This part closes the top of a robot's frame and carries its head. Datum: robot centre, X forward, Y left.

Below: two pillars, 40 mm square, end at height 1,200 at (-70, ±160), each with an M8 thread in its middle. Above: the head stands on four 12 mm posts at (-200, ±95) and (-30, ±95), with M5 threads in their feet, and its floor is 136 mm higher up. The side panels have slots for 6 mm pins at about (-123, ±190) and M5 threads at about (-217, ±175), screwed from below.

Room: inside the panels the half width is 221 mm and the back is at x = -312. Keep behind x = 60, where the screen begins.

A cable bundle rises at (-110, 0) through a grommet for a 32 mm hole. A mechanic's hand must reach up into the head to join its plugs. A visitor may push the head's floor sideways with 100 N. We build 60 a year.

A push of 100 N at the head's floor, 136 mm up, brings 13.6 N m to the plate. Fore and aft, the posts stand 170 mm apart in pairs, so each pulls or presses with 13,600/170/2 = 40 N. A flat 4 mm sheet of 5052 aluminium is ample. It also ties the two pillars together at the top through one M8 screw each.

The plate is laser-cut, about 320 by 410 mm. Its sides follow the panels 18 mm under their outer surface, so the panels can be slid past it.

Behind the cable's hole I cut an opening of 100 by 130 mm with 25 mm corners, wide enough for a hand with a plug. Some 30 mm of sheet remains behind it. Edges left sharp from the laser can cut the mechanic's hand, so the opening has a 0.5 mm chamfer on both its upper and its lower rim. The panels' pins are pressed into holes drilled to 6 mm. Their screws pass through 7 mm holes, so the pins alone set the panels' place.

The part in OpenSCAD (millimetres):

```openscad
// Head plate. X and Y are the robot's; z = 0 is the plate's underside, at height 1,200.

$fn = 96;
eps = 0.01;

HEIGHT = 1500;
HEAD_INSET = 8;
// Height, rear, front, half width, middle, and the exponents in front and behind
TOWER = [
    [40, -343, 343, 343, 0, 2, 2],
    [105, -343, 343, 343, 0, 2, 2],
    [215, -330, 320, 323, -6, 2, 2],
    [450, -328, 294, 298, -25, 2.1, 2.15],
    [650, -328, 271, 282, -45, 2.2, 2.3],
    [850, -325, 232, 263, -65, 2.1, 2.5],
    [1100, -319, 160, 236, -90, 2.2, 2.8],
    [1240, -314, 125, 219, -105, 2.5, 3],
    [1300, -312, 98, 207, -110, 2.4, 3],
    [1360, -310, 58, 184, -120, 2.2, 2.8],
    [1420, -307, 29, 170, -130, 2.2, 2.7],
    [1470, -304, 3, 160, -145, 2.2, 2.7],
    [1520, -300, -50, 148, -170, 2.3, 2.7],
];
SCREEN_TILT = 21;
SCREEN_X = 210;
SCREEN_Z = 956;
// In the screen's plane
CHEST_HALF = 158;
CHEST_FOOT = -270;
CHEST_TOP = 335;
CHEST_R = 65;
CHEST_FLARE = 0.35;
CHEST_DEPTH = 220;
CHEST_BLEND = 45;
CHEST_EDGE = 22;
CROWN_R = 34;
DECK_T = 4;
HEAD_PLATE_Z = 1200;
HEAD_PLATE_TOP = HEAD_PLATE_Z + DECK_T;
DECK_CLEAR = 9;
HEAD_PLATE_SPAN = [76, 152];
PILLAR_X = -70;
PILLAR_Y = 160;
GROMMET_D = 32;
HEAD_WAY = [-110, 0];
RIB_SCREW = 34;
RIB_HOLE = 7;
SHELL_PIN_D = 6;
SIDE_TOP_RIB = [HEAD_PLATE_TOP, 123, 141]; // height, and the bearings of its pin and screw
HEAD_POSTS = [for (x = [-200, -30], y = [95, -95]) [x, y]];
// In the head plate, for the plugs of cameras and antennas
HAND_HOLE = [100, 130];
HAND_HOLE_X = -190;
HAND_HOLE_R = 25;
EDGE_BREAK = 0.5; // on both rims of the hand hole
CLEAR_5 = 5.5;
CLEAR_8 = 9;
UP = [0, 0, 1];
AHEAD = [1, 0, 0];
LEFT = [0, 1, 0];
SIN = sin(SCREEN_TILT);
COS = cos(SCREEN_TILT);
FAR = 400;
ARC_STEPS = 24;

// The spots and their mirror images on the right side.
function both(spots) = [for (side = [1, -1], p = spots) [p[0], side * p[1]]];

module holes(d, spots) {
    for (spot = spots)
        translate(spot) circle(d = d);
}

// Points on the arc from a through b to c, without c itself.
function arc(a, b, c) =
    let (
        u = b - a,
        v = c - a,
        centre = a + [v[1] * (u * u) - u[1] * (v * v), u[0] * (v * v) - v[0] * (u * u)] / (2 * cross(u, v)),
        p = a - centre,
        q = c - centre,
        sweep = atan2(cross(p, q), p * q)
    )
    [for (i = [0:ARC_STEPS - 1])
        let (t = sweep * i / ARC_STEPS)
        centre + [p[0] * cos(t) - p[1] * sin(t), p[0] * sin(t) + p[1] * cos(t)]];

function arcs(points) = concat(
    [for (k = [0:2:len(points) - 3]) each arc(points[k], points[k + 1], points[k + 2])],
    [points[len(points) - 1]]
);

function slope(j, c) = (TOWER[j + 1][c] - TOWER[j][c]) / (TOWER[j + 1][0] - TOWER[j][0]);

function rate(i, c) =
    let (p = slope(max(i - 1, 0), c), q = slope(min(i, len(TOWER) - 2), c))
    p * q > 0 ? 2 * p * q / (p + q) : 0;

// The tower's sizes at a height, on curves through its rows that never overshoot them.
function tower_row(z) =
    let (
        k = min(max(len([for (r = TOWER) if (r[0] <= z) r]) - 1, 0), len(TOWER) - 2),
        a = TOWER[k],
        b = TOWER[k + 1],
        h = b[0] - a[0],
        t = (z - a[0]) / h
    )
    [for (c = [1:6])
        (1 + 2 * t) * (1 - t) * (1 - t) * a[c] + t * (1 - t) * (1 - t) * h * rate(k, c)
        + t * t * (3 - 2 * t) * b[c] + t * t * (t - 1) * h * rate(k + 1, c)];

// Distance from the rounded edge between two faces that lie a and b away.
function corner(a, b, r) = norm([max(a + r, 0), max(b + r, 0)]) + min(max(a, b) + r, 0) - r;

// How far a point is outside the skin: the tower, with the chest blended on, faced for the screen and crowned.
function outside(p) =
    let (
        x = p[0],
        y = p[1],
        z = p[2],
        row = tower_row(z),
        rear = row[0],
        front = row[1],
        half = row[2],
        mid = row[3],
        long = x > mid ? front - mid : mid - rear,
        n = x > mid ? row[4] : row[5],
        tower = (pow(pow(abs((x - mid) / long), n) + pow(abs(y / half), n), 1 / n) - 1) * half,
        out = (x - SCREEN_X) * COS + (z - SCREEN_Z) * SIN,
        up = (z - SCREEN_Z) * COS - (x - SCREEN_X) * SIN,
        chest = corner(abs(y) - CHEST_HALF, max(CHEST_FOOT - up, up - CHEST_TOP), CHEST_R)
            + CHEST_FLARE * out * (1 + out / CHEST_DEPTH),
        body = -corner(-tower, -chest, CHEST_BLEND)
    )
    corner(corner(body, out - HEAD_INSET, CHEST_EDGE), z - HEIGHT - HEAD_INSET, CROWN_R);

// Where a ray from inside meets the skin.
function skin_point(start, way, near = 0, far = 2 * FAR, steps = 28) =
    let (t = (near + far) / 2, spot = start + t * way)
    steps == 1 ? spot
    : outside(spot) < 0 ? skin_point(start, way, t, far, steps - 1)
    : skin_point(start, way, near, t, steps - 1);

// The skin's normal at a point on it.
function skin_normal(spot) =
    let (g = [for (w = [AHEAD, LEFT, UP]) outside(spot + w / 50) - outside(spot - w / 50)])
    g / norm(g);

// The point of a level's outline at a bearing, so far under the skin.
function plan(z, bearing, depth) =
    let (
        way = [cos(bearing), sin(bearing), 0],
        spot = skin_point([0, 0, z], way),
        p = spot - way * (depth / (skin_normal(spot) * way))
    )
    [round(p[0] * 100) / 100, round(p[1] * 100) / 100];

function spread(first, last, count) = [for (k = [0:count - 1]) first + (last - first) * k / (count - 1)];

function rib_spot(z, bearing) = [for (v = plan(z, bearing, RIB_SCREW)) round(v)];

PILLARS = both([[PILLAR_X, PILLAR_Y]]);
SHELL_PINS = both([rib_spot(SIDE_TOP_RIB[0], SIDE_TOP_RIB[1])]);
SHELL_SCREWS = both([rib_spot(SIDE_TOP_RIB[0], SIDE_TOP_RIB[2])]);

// A deck's outline: it follows the skin on each side, and is cut straight in front and behind.
module deck_plan(z, span, clear = DECK_CLEAR) {
    left = arcs([for (a = spread(span[0], span[1], 9)) plan(z, a, clear)]);
    right = [for (i = [len(left) - 1:-1:0]) [left[i][0], -left[i][1]]];
    polygon(concat(left, right));
}

// A rounded block the size of the hand hole, with its corner radius going from r1 to r2.
module hand_block(h, r1, r2) {
    hull()
        for (x = [-1, 1], y = [-1, 1])
            translate([x * (HAND_HOLE[0] / 2 - HAND_HOLE_R), y * (HAND_HOLE[1] / 2 - HAND_HOLE_R), 0])
                cylinder(h = h, r1 = r1, r2 = r2);
}

module hand_hole() {
    translate([0, 0, -eps])
        hand_block(DECK_T + 2 * eps, HAND_HOLE_R, HAND_HOLE_R);
    translate([0, 0, -eps])
        hand_block(EDGE_BREAK + eps, HAND_HOLE_R + EDGE_BREAK + eps, HAND_HOLE_R);
    translate([0, 0, DECK_T - EDGE_BREAK])
        hand_block(EDGE_BREAK + eps, HAND_HOLE_R, HAND_HOLE_R + EDGE_BREAK + eps);
}

difference() {
    linear_extrude(height = DECK_T)
        difference() {
            deck_plan(HEAD_PLATE_TOP, HEAD_PLATE_SPAN, 2 * DECK_CLEAR);
            holes(CLEAR_8, PILLARS);
            holes(CLEAR_5, HEAD_POSTS);
            holes(RIB_HOLE, SHELL_SCREWS);
            holes(SHELL_PIN_D, SHELL_PINS);
            holes(GROMMET_D, [HEAD_WAY]);
        }
    translate([HAND_HOLE_X, 0, 0]) hand_hole();
}
```
